A driverless stacker's machinery bay needs its right wall. Positions are y toward the forks and z from the floor; the wall's outer face lies 635 mm from the centre line.

Requirements:
- Weld to a bulkhead between y 575 and 595, whose shoulder lies over the wall's top at z 1,345, and to a floor plate whose underside is at z 60.
- Meet a removable plastic cover whose edge has its corners at (150, 185), (184, 240), (228, 763), (322, 1,288) and (573, 1,347), with an even gap that lets it lift off. The third corner is rounded to a radius of 3,000 mm, the fourth to 50 mm.
- Below the cover, reach back to y 122, 1 mm clear of a curved rear skirt.
- Take a charging socket from inside: body 91 × 51, centred at y 354.5, z 1,009.5, with M5 screws at z 968 and 1,051 and a 4 mm flange. No screw may show outside.
- Let cooling air through at least 100 cm².
- Take the welds of a leg on the outer face, below z 253.
- Stand up to knocks in a warehouse.
- 120 a year.

The wall is both structure and outer skin, so I cut it from 15 mm S355 and weld it to bulkhead and floor. The plate needs no separate panel over it.

Its rear edge follows the cover's line, moved 2 mm forward and 2 mm down. That leaves a shut line of 2 to 2.8 mm, measured square to the edge, so it is even to within 0.8 mm. At the front, the plate runs past the bulkhead's edge to y 595, which gives the weld a long straight seam.

The socket window is 93 × 53, 1 mm larger than the body all round. Its two M5 holes are tapped 8 mm deep from the inside; with the drill's point they end about 3 mm short of the outer face, so that face stays closed.

Six sloping slots let the air through. Each is 17 mm high, and they lengthen from 135 to 170 mm, which makes about 155 cm² in all. They are cut with the outline in one set-up.

The part in build123d (millimetres):

```python
"""Right side plate, drawn flat: x here is the truck's y, y is the height above the floor, and z runs outward from the inner face, 620 mm from the centre line."""

import math
from functools import cache
from build123d import *

PITCH = {3: 0.5, 4: 0.7, 5: 0.8, 6: 1, 8: 1.25, 10: 1.5, 12: 1.75, 16: 2, 20: 2.5, 24: 3, 36: 4}  # ISO coarse threads
CUT = Mode.SUBTRACT


def tan(degrees):
    return math.tan(math.radians(degrees))


def grid(xs, ys):
    return [(x, y) for x in xs for y in ys]


BODY_FRONT = 595
BULKHEAD_T = 20
BODY_BACK = BODY_FRONT - BULKHEAD_T  # the bulkhead's rear face
COVER_FOOT = 185
COVER_FRONT = BODY_BACK - 2
SIDE_EDGE = [(150, COVER_FOOT), (184, 240), (228, 763, 3000), (322, 1288, 50), (COVER_FRONT, 1347)]  # where the red cover meets the side plate
UNDERSIDE = 60
SIDE_T = 15
SIDE_REAR = 122
SHUT_LINE = 2  # the edge's shift from the red cover's, both forward and down
SIDE_TOP = SIDE_EDGE[-1][1] - SHUT_LINE
VENTS, VENT_PITCH, VENT_HIGH, VENT_SLOPE = 6, 41, 17, 20
VENT_FRONT, VENT_TOP, VENT_LONG, VENT_GROWTH = 520, 866, 135, 7
SOCKET_WINDOW = (308, 401, 983, 1036)
SOCKET_SCREWS = grid([(SOCKET_WINDOW[0] + SOCKET_WINDOW[1]) / 2], (968, 1051))


def facing(at, way, x_dir=None):
    """A place whose z points along way."""
    way = Vector(way).normalized()
    return Plane(at, x_dir or ((0, 1, 0) if abs(way.X) > 0.9 else Vector(1, 0, 0) - way * way.X), way).location


def outline(*corners, on=Plane.XY):
    """A sketch through corners (u, v) or (u, v, radius)."""
    turn = sum(a[0] * b[1] - a[1] * b[0] for a, b in zip(corners, corners[1:] + corners[:1]))
    with BuildSketch() as sketch:
        Polygon(*[c[:2] for c in (corners if turn > 0 else corners[::-1])], align=None)
        for u, v, radius in (c for c in corners if len(c) > 2):
            fillet(sketch.vertices().sort_by_distance((u, v, 0))[0], radius)
    return on * sketch.sketch


def oblong(u0, u1, v0, v1, radius=0, on=Plane.XY):
    return outline(*[(*c, radius) if radius else c for c in ((u0, v0), (u1, v0), (u1, v1), (u0, v1))], on=on)


def half_section(*corners):
    """The (radius, z) outline of a turned piece."""
    return outline(*corners, on=Plane.XZ)


@cache
def tapped(d, depth):
    """A blind tapped hole from z = 0 down, with the tap drill's run-out and point."""
    core, floor = (d - PITCH[d]) / 2, depth + 3 * PITCH[d]
    with BuildPart() as hole:
        revolve(half_section((0, 0), (d / 2, 0), (d / 2, -depth), (core, -depth), (core, -floor), (0, -floor - core * tan(31))), Axis.Z)
    return hole.part


def tap(d, depth, *places):
    with Locations(*places):
        add(tapped(d, depth), mode=CUT)


def block(x0, x1, y0, y1, z0, z1, radius=0, mode=Mode.ADD):
    extrude(oblong(x0, x1, y0, y1, radius, on=Plane.XY.offset(z0)), z1 - z0, mode=mode)


def on_face(z, spots, way=1):
    """Places on the level face z, which looks up (1) or down (-1)."""
    return [facing((x, y, z), (0, 0, way)) for x, y in spots]


def side_plate():
    edge = [(y + SHUT_LINE, z - SHUT_LINE, *r) for y, z, *r in SIDE_EDGE[-2::-1]]
    with BuildPart() as plate:
        extrude(outline((SIDE_REAR, UNDERSIDE), (BODY_FRONT, UNDERSIDE), (BODY_FRONT, SIDE_TOP), (BODY_BACK, SIDE_TOP), *edge, (SIDE_REAR, edge[-1][1])), SIDE_T)
        for k in range(VENTS):
            long, top = VENT_LONG + VENT_GROWTH * k, VENT_TOP - VENT_PITCH * k
            low = top - long * tan(VENT_SLOPE)
            extrude(outline((VENT_FRONT, top, 2), (VENT_FRONT - long, low, 2), (VENT_FRONT - long, low - VENT_HIGH, 2), (VENT_FRONT, top - VENT_HIGH, 2)), SIDE_T, mode=CUT)
    return plate.part


with BuildPart() as plate:
    add(side_plate())
    block(*SOCKET_WINDOW, 0, SIDE_T, 8, CUT)
    tap(5, 8, *on_face(0, SOCKET_SCREWS, -1))

result = plate.part
```
